- Cross-bar at the top rear of a balance's glass shield. It ties two roof rails together, holds the rear pane's top edge and stops the top door.
- Datum: x from the middle, y rearward from the pan's axis, z up from the bench, in mm.
- Rails: inner faces x = ±70, undersides z = 318, rear ends y = 100. Each has a seat 2.5 high in its underside, from y = 89.7 rearward and out to x = 84.8, with a 2.3 screw hole at (±80, 96).
- Rear pane: 3 thick, y = 87 to 90, top edge z = 326.
- The top door slides over the bar with its underside at z = 329.
- Its knob, 10 across, hangs to z = 322 on the middle line. It starts at y = -69 and must travel at least 140.
- Load: the knob shoved against the bar with 20 N.
- Yearly need: 4,000.

The bar has to pass under a sliding door and over a pane, so its height is settled first: z = 318 to 328.6, which leaves 0.4 mm under the door. I mould it in PBT-GF30, cored from below so that a plain two-part mould does.

A 3.4 mm groove takes the pane with 0.2 mm play on each face and 0.6 mm above it. A second pocket behind the groove leaves walls of about 2 mm all round.

The front face lies at y = 84.8. The knob's axis stops 5 mm before it, after 149 mm of travel. A 20 N shove at mid-span bends the bar with 20 × 160 / 4 = 800 N mm. The 2 mm top wall alone, 15.2 mm deep, takes that at about 10 MPa.

At each end a tab 2.5 mm thick runs under the rail, with a 3.4 mm hole for a screw from below. The body is 0.2 mm short of each rail.

The model, in OpenSCAD:

```openscad
// Rear bar.

$fn = 96;
eps = 0.01;

GLASS = 3;
ROOT = 0.8;  // radius in the floors of moulded grooves and pockets, and at the roots of ribs
SHIELD_Y = [-89, 100];
DOOR_X = 87;
PLAY = 0.2;
RIB = 2;
REAR_PANE_Y = 87;
TRACK_X = [DOOR_X - PLAY, DOOR_X + GLASS + PLAY];
REAR_SLOT = [REAR_PANE_Y - PLAY, REAR_PANE_Y + GLASS + PLAY];
RAIL_X = 70;
RAIL_Z = [318, 334.4];
LID_Z = 329;
BAR_TOP = LID_Z - 0.4;
BAR_SCREW = [80, 96];
TAB_T = 2.5;

rear = SHIELD_Y[1];
low = RAIL_Z[0];
end = RAIL_X - PLAY;

// A rectangle at z0, drawn up to z1; it narrows by the draft.
module block(xs, ys, z0, z1, draft = 0.5) {
    size = [xs[1] - xs[0], ys[1] - ys[0]];
    inset = 2 * (z1 - z0) * tan(draft);
    translate([(xs[0] + xs[1]) / 2, (ys[0] + ys[1]) / 2, z0])
        linear_extrude(z1 - z0, scale = [1 - inset / size[0], 1 - inset / size[1]])
            square(size, center = true);
}

// The wall of a core, from its rounded end to its mouth, as [outward, down] from the edge of the floor.
function core_wall(depth, draft = 0.5, root = ROOT, steps = 24) = concat(
    [for (i = [0 : steps])
        let (a = -90 + (90 - draft) * i / steps)
        [root * (tan(draft) - 1 / cos(draft) + cos(a)), root * (1 + sin(a))]],
    [[depth * tan(draft), depth]]
);

// A moulded groove along x, open at both ends.
module groove(xs, ys, floor, mouth) {
    wall = core_wall(floor - mouth + eps);
    translate([xs[0], 0, 0])
        rotate([90, 0, 90])
            linear_extrude(xs[1] - xs[0])
                polygon(concat(
                    [for (p = wall) [ys[0] - p[0], floor - p[1]]],
                    [for (i = [len(wall) - 1 : -1 : 0]) [ys[1] + wall[i][0], floor - wall[i][1]]]
                ));
}

// A moulded pocket; r rounds its upright corners.
module pocket(xs, ys, floor, mouth, r = 1) {
    depth = floor - mouth + eps;
    hull()
        for (x = [xs[0] + r, xs[1] - r], y = [ys[0] + r, ys[1] - r])
            translate([x, y, floor])
                rotate_extrude()
                    polygon(concat(
                        [[0, -depth], [0, 0]],
                        [for (p = core_wall(depth)) [r + p[0], -p[1]]]
                    ));
}

difference() {
    union() {
        block([-end, end], [REAR_SLOT[0] - RIB, rear], low, BAR_TOP, 1);
        block([RIB + PLAY - TRACK_X[0], TRACK_X[0] - RIB - PLAY], [REAR_SLOT[1] + 0.1, rear], low, low + TAB_T, 1);  // tabs under the rails
    }
    groove([-end - 3, end + 3], REAR_SLOT, BAR_TOP - RIB, low);
    pocket([RIB - end, end - RIB], [REAR_SLOT[1] + RIB, rear - 2.2], BAR_TOP - RIB, low);
    for (s = [1, -1])
        translate([s * BAR_SCREW[0], BAR_SCREW[1], low - eps])
            cylinder(d = 3.4, h = TAB_T + 2 * eps);
}
```
